Two of these plates, 44 mm apart inside, form the front trailing arm of a robot's track suspension. From the pivot, where a sleeve has a 30 mm spigot, the wheel's bearing boss with its 54 mm spigot lies 104 mm back and 127 down, and the damper's 14 mm lower pin 58 back and 78 down; the damper rises from there, leaning back 19 degrees from upright, and 40 to 46 mm up its axis it has a setting ring 44 mm across, which must not touch the plates as the arm swings, 4 degrees down and 10.5 up. A blow on the wheel reaches 4.5 kN upward, with the arm on its upper stop, mud and stones are normal, the track's lugs pass 55 mm from the wheel's axis, and 400 plates are needed a year.

The damper's ring is exactly as wide as the space between the plates, so it would rub on both. I cut a shallow bay into the upper edge, an arc of 20 mm radius and about 4 mm deep, where the ring stands. Spreading the plates would widen the whole arm for the sake of one spot.

Otherwise the outline is a taut band from a 25 mm radius at the pivot to 33 mm at the wheel, well inside the lugs. The plate is 6 mm S355, laser-cut, with holes that locate sleeve and boss for welding.

With the arm on its upper stop, the wheel's axis lies 125 mm behind the pivot and 54 behind the damper's pin. A 4.5 kN blow then bends the arm at that pin with 4.5 × 54 = 243 N m. Two plates, 59 mm deep there and less the pin's hole, see about 35 MPa. The damper, 86 mm from the pivot, takes 4.5 × 125 / 86 = 6.5 kN, and the pin presses on its holes with 6.5 kN / (2 × 6 × 14) = 39 MPa. Two small holes, 10 and 7 mm, lie between pivot and pin.

The model, in build123d:

```python
"""Front arm plate. Its edge is relieved for the damper's setting ring, which is as wide as the gap between the two plates."""

from math import atan2, acos, cos, degrees, dist, radians, sin
from build123d import *

TRACK_T = 14
TREAD_H = 14
WHEEL_D = 140
WHEEL_Z = TREAD_H + TRACK_T + WHEEL_D / 2
PIVOT_Z, PIVOT_X, PIVOT_PITCH, ARM_REACH = 242, -273, 203, 154
FRONT_PIVOT, FRONT_WHEEL_X, FRONT_DAMPER = (481, 225), 377, (374, 289)
DAMPER_L, DAMPER_TOP, DAMPER_LEAN, FRONT_DAMPER_LEAN = 150, (-121, 82), 8.5, 19
ARM_T = 6
ARM_HOLES = {10: (43, 5), 7: (62, 16)}  # diameter: along the arm from its pivot, and below its middle
RING_RELIEF_D, RING_RELIEF_AT = 40, 57  # in the front arm's upper edge; its centre lies so far up the damper from the lower pin
BOSS_SEAT = 54
BOSS_RING = 33
SLEEVE_SEAT = 30
DAMPER_PIN_D = 14
CUT = Mode.SUBTRACT


def polar(r, angle, centre=(0, 0)):
    return centre[0] + r * cos(radians(angle)), centre[1] + r * sin(radians(angle))


def wraps(circles):
    """For each of the circles (x, y, r), listed anticlockwise, the angles at which a taut band meets and leaves it."""
    leaves = [degrees(atan2(b[1] - a[1], b[0] - a[0]) - acos((a[2] - b[2]) / dist(a[:2], b[:2]))) for a, b in zip(circles, circles[1:] + circles[:1])]
    return [(meets, meets + (off - meets) % 360) for meets, off in zip(leaves[-1:] + leaves, leaves)]


def band(*circles):
    """The face inside a taut band round circles (x, y, r), listed anticlockwise."""
    arcs = [[polar(c[2], angle, c) for angle in (a, (a + b) / 2, b)] for c, (a, b) in zip(circles, wraps(circles))]
    return Face(Wire([e for a, b in zip(arcs, arcs[1:] + arcs[:1]) for e in (Edge.make_three_point_arc(*a), Edge.make_line(a[2], b[0]))]))


def holes(d, places):
    """Round holes in the sketch that is being drawn."""
    with Locations(*places):
        Circle(d / 2, mode=CUT)


def rod(d, start, end, mode=Mode.ADD):
    """A round bar, or with CUT a hole, between two points."""
    way = Vector(end) - Vector(start)
    add(Solid.make_cylinder(d / 2, way.length, Plane(start, z_dir=way)), mode=mode)


PIVOTS = [(PIVOT_X + k * PIVOT_PITCH, PIVOT_Z) for k in range(4)]
STATIONS = [(p, (p[0] - ARM_REACH, WHEEL_Z), (p[0] + DAMPER_TOP[0], p[1] + DAMPER_TOP[1]), DAMPER_LEAN, "Arm plate") for p in PIVOTS]
STATIONS.append((FRONT_PIVOT, (FRONT_WHEEL_X, WHEEL_Z), FRONT_DAMPER, FRONT_DAMPER_LEAN, "Front arm plate"))


def damper_foot(station):
    return polar(DAMPER_L, station[3] - 90, station[2])


def arm_plate(station):
    """Drawn about its pivot."""
    wheel, foot = [(x - station[0][0], z - station[0][1]) for x, z in (station[1], damper_foot(station))]
    slope = degrees(atan2(wheel[1], wheel[0]))
    with BuildPart() as plate:
        with BuildSketch():
            add(band((0, 0, 25), (*wheel, BOSS_RING)))
            with Locations(foot):
                Circle(17)
            holes(SLEEVE_SEAT, [(0, 0)])
            holes(BOSS_SEAT, [wheel])
            holes(DAMPER_PIN_D + 0.2, [foot])
            for d, (along, below) in ARM_HOLES.items():
                holes(d, [polar(below, slope + 90, polar(along, slope))])
        extrude(amount=ARM_T)
    return plate.part


x, z = polar(DAMPER_L - RING_RELIEF_AT, FRONT_DAMPER_LEAN - 90, FRONT_DAMPER)
centre = (x - FRONT_PIVOT[0], z - FRONT_PIVOT[1])
with BuildPart() as plate:
    add(arm_plate(STATIONS[-1]))
    rod(RING_RELIEF_D, (*centre, 0), (*centre, ARM_T), CUT)

result = plate.part
```
